On a toy aircraft, one piece has to press the power switch and show the status lamp through the roof. Datum: top of the circuit board at the switch's centre; y toward the tail, z up, mm.

- Switch: plunger top at z 2.5, travel 0.15, force 4 N. The switch must end the stroke itself.
- Lamp: on the board at y -3; keep 1.8 clear above the board there.
- Roof: slot 14.5 long (along y) x 2.3 wide, centred on the switch. Its inner face is at z 8.6, where a lead-in widens the slot to 15.3 x 3.1; the ridge outside is at z 11.6 and falls slightly toward the tail. The piece must not stand proud, must not fall out, and must not be pressed by the closed roof.
- Guidance available: two round sockets, 1.9 bore, at y ±6, floors at z -4.9, reached through 2.1 holes in the board.
- Thumbs will press its ends as well as its middle.
- 60,000 a year.

The lamp must shine through, and thumbs press hard, so I choose clear polycarbonate, injection moulded.

The bar is 14.15 x 1.95 mm, which leaves 0.175 mm a side in the slot. Its top slopes with the ridge and lies 0.4 mm below it at rest, at z 11.2 at the switch. A flange 16.1 x 3.9 mm is too large for the slot and keeps the piece in. The flange's top is at z 8.3, so 0.3 mm of float remains and the closed roof can't hold the switch down. With the aircraft upside down, though, the piece slides up by that float. That is why its top lies so low: it still stays 0.1 mm below the ridge then, where a top only 0.2 mm below at rest would stand 0.1 mm proud.

A 1.8 mm stem stands on the plunger. A second post of the same size ends 2 mm above the board over the lamp and carries its light up.

Two 1.7 mm legs run down into the sockets and keep the bar from tipping when an end is pressed. They stop 0.7 mm above the socket floors. The switch moves only 0.15 mm, so it always ends the stroke. Chamfers on their tips ease assembly.

The model, in FreeCAD:

```python
"""Light key. The clear bar in the tail: it shows the status lamp and presses the power switch. Its two legs stand in the frame, which guides it; they also line the board up while it is screwed down. Drawn in the aircraft's coordinates: the brief's datum is at y 30, z 23.2 here."""

import math
import FreeCAD as App
import Part
from FreeCAD import Vector

WALL = 0.9
DRAFT = 1
SEAM_Z = 20.5
FLOOR_Z = SEAM_Z + WALL
SLOT_Y, SLOT_L, SLOT_W, KEY_TOP, KEY_SLOPE = 30, 14.5, 2.3, 34.4, 0.08  # the key lies under the line of the ridge, even when it floats up
COLLAR_Z = 31.8
KEY_FLOAT = 0.3
FLANGE_Z = COLLAR_Z - KEY_FLOAT
KEY_LEGS = [(0, SLOT_Y + end * 6) for end in (-1, 1)]
KEY_LEG_D = 1.7
KEY_LEG_Z = 19
BOARD_Z, BOARD_T = FLOOR_Z + 1, 0.8
BOARD_TOP = BOARD_Z + BOARD_T
LAMP_Y = 27
SWITCH_H = 2.5


def posts(places, d, tip, root, draft=DRAFT):
    """Round bosses or core pins, d across at the tip and growing toward the root."""
    root_r = d / 2 + (root - tip) * math.tan(math.radians(draft))
    return [Part.makeCone(d / 2, root_r, root - tip, Vector(x, y, tip)) for x, y in places]


def slot_wire(length, width, z):
    """Outline of a slot along y, centred on SLOT_Y, with its overall length and width."""
    r = width / 2
    y0, y1 = SLOT_Y - length / 2 + r, SLOT_Y + length / 2 - r
    a, b = Vector(r, y0, z), Vector(r, y1, z)
    c, d = Vector(-r, y1, z), Vector(-r, y0, z)
    return Part.Wire([
        Part.LineSegment(a, b).toShape(),
        Part.Arc(b, Vector(0, y1 + r, z), c).toShape(),
        Part.LineSegment(c, d).toShape(),
        Part.Arc(d, Vector(0, y0 - r, z), a).toShape(),
    ])


def tapered_slot(length, width, z, height, taper):
    """Slot-shaped bar from z, up or down by height, narrowing away from z."""
    inset = 2 * abs(height) * math.tan(math.radians(taper))
    return Part.makeLoft(
        [slot_wire(length, width, z), slot_wire(length - inset, width - inset, z + height)],
        True, True)


key = tapered_slot(SLOT_L - 0.35, SLOT_W - 0.35, FLANGE_Z, 6, 0.5)

# everything above the sloping top
above = Part.Face(Part.makePolygon([
    Vector(-5, SLOT_Y - 10, KEY_TOP + 10 * KEY_SLOPE),
    Vector(-5, SLOT_Y + 10, KEY_TOP - 10 * KEY_SLOPE),
    Vector(-5, SLOT_Y + 10, KEY_TOP + 10),
    Vector(-5, SLOT_Y - 10, KEY_TOP + 10),
    Vector(-5, SLOT_Y - 10, KEY_TOP + 10 * KEY_SLOPE),
])).extrude(Vector(10, 0, 0))
key = key.cut(above)
top = max(key.Faces, key=lambda f: f.CenterOfMass.z)
key = key.makeFillet(0.4, top.Edges)

# flange, stem, light pipe and legs
flange = tapered_slot(SLOT_L + 1.6, SLOT_W + 1.6, FLANGE_Z, -1.1, DRAFT)
pins = posts([(0, SLOT_Y)], 1.8, BOARD_TOP + SWITCH_H, FLANGE_Z - 1)
pins += posts([(0, LAMP_Y)], 1.8, BOARD_TOP + 2, FLANGE_Z - 1)
pins += posts(KEY_LEGS, KEY_LEG_D, KEY_LEG_Z, FLANGE_Z - 1, 0.5)
key = key.multiFuse([flange] + pins).removeSplitter()

leg_tips = [e for e in key.Edges if e.BoundBox.ZMax < KEY_LEG_Z + 0.01]
result = key.makeChamfer(0.3, leg_tips)
Part.show(result)
```
